Coolant drips through the 2 mm seam round the door of a lathe's control box, so two of these pieces together must form a rim that leads it past the electronics and presses on the door's foam seal. Taken from the centre and front face of the box's mouth, the mouth is a square-cornered opening of 454 x 502 mm in a frame of 1.9 mm steel sheet; the door's inner face lies 23.1 mm in front, its folded edges leave 470 x 518 mm free, and its foam strip, 10 mm wide and 6 mm thick, is centred on a rectangle of 452 x 500 mm and must be squeezed to 4 mm. The foam pushes back with up to 190 N in all, a door catch crosses the rim's line 2.9 mm behind the front face and, forward of that, reaches only 219 mm from the centre, and we need 600 pieces a year.

Drips that pass the seam must run off outside the seal, so the rim stands forward from the frame. It is 21 mm deep: 1.9 mm in the opening and 19.1 mm in front, which leaves 4 mm for the foam. The rear edge is flush with the frame and clears the catch by 1 mm.

Each piece is an L with one bend, 454 mm wide and 500.1 mm high. A second one, given half a turn, closes the rectangle. The upright leg is one sheet thickness short of 502 mm, so that it butts against the other piece's level leg.

I use the frame's 1.9 mm sheet in DC01, laser cut and folded, which needs no press tool. The foam's 190 N on 1.9 m of rim is only 0.1 N/mm, so the bare edge can press on it, with 4 mm of foam to either side. A continuous weld to the frame and one along each of the two butted corners keep drips out, and the first also fills the 1.6 mm that the bend's 3.8 mm outer radius leaves in the square corner. Powder coating follows.

The model, in build123d:

```python
"""Box collar."""

from functools import cache
from build123d import *

RIGHT = (1, 0, 0)
BACK = (0, 1, 0)
UP = (0, 0, 1)
ADD = Mode.ADD
T = 1.9
DOOR_SEAL_GAP = 4
BOX_WIDTH = 474
BOX_FRONT = -243
BOX_Z = (892, 1570)
BOX_SEAM_Y, BOX_SEAM_Z = -219, 1047
BOX_MOUTH = ((10, BOX_WIDTH - 10), (BOX_SEAM_Z + 11, BOX_Z[1] - 10))
WAYS = {"x": RIGHT, "y": BACK, "z": UP}
PLANES = {"x": Plane.YZ, "y": Plane.XZ, "z": Plane.XY}


def outline(points):
    """A polygon; a third number rounds that corner."""
    with BuildSketch() as sketch:
        Polygon(*[p[:2] for p in points], align=None)
        for p in points:
            if len(p) > 2 and p[2]:
                fillet(sketch.vertices().sort_by_distance((*p[:2], 0))[0], p[2])
    return sketch.sketch


def prism(axis, span, section, mode=ADD):
    """A sketch or polygon across the axis (x: y, z; y: x, z; z: x, y), extruded over the span."""
    sketch = outline(section) if isinstance(section, list) else section
    start = Pos(Vector(WAYS[axis]) * min(span)) * PLANES[axis].location
    extrude(start * sketch, amount=abs(span[1] - span[0]), dir=WAYS[axis], mode=mode)


def beside(path, distance):
    """The path moved to its right, with mitred corners."""
    normals = [Vector(b[1] - a[1], a[0] - b[0]).normalized() for a, b in zip(path, path[1:])]
    shifts = [(m + n) * (distance / (1 + m.dot(n))) for m, n in zip([normals[0], *normals], [*normals, normals[-1]])]
    return [(p[0] + s.X, p[1] + s.Y) for p, s in zip(path, shifts)]


def folded(axis, span, path, thickness=T, radius=None):
    """Sheet folded along a path across the axis; the metal lies to the right of the path."""
    radius = radius or thickness
    rights = [(b[0] - a[0]) * (c[1] - b[1]) < (b[1] - a[1]) * (c[0] - b[0]) for a, b, c in zip(path, path[1:], path[2:])]
    near = [0, *(radius + thickness * right for right in rights), 0]
    far = [0, *(radius + thickness * (not right) for right in rights), 0]
    prism(axis, span, [(*p, r) for p, r in zip(path, near)] + [(*p, r) for p, r in zip(beside(path, thickness), far)][::-1])


@cache
def make_box_collar():
    """Two make a rim that stands into the door and presses on its seal; what drips through the seam runs off round it.
    x and z are counted from the centre of the mouth, but its front face is at y = -218, and the door lies toward -y"""
    wide, high = ((span[1] - span[0]) / 2 for span in BOX_MOUTH)
    with BuildPart() as part:
        folded("y", (BOX_FRONT + T + DOOR_SEAL_GAP, BOX_SEAM_Y + 1 + T), [(-wide, T - high), (-wide, high), (wide, high)])
    return part.part


result = make_box_collar()
```
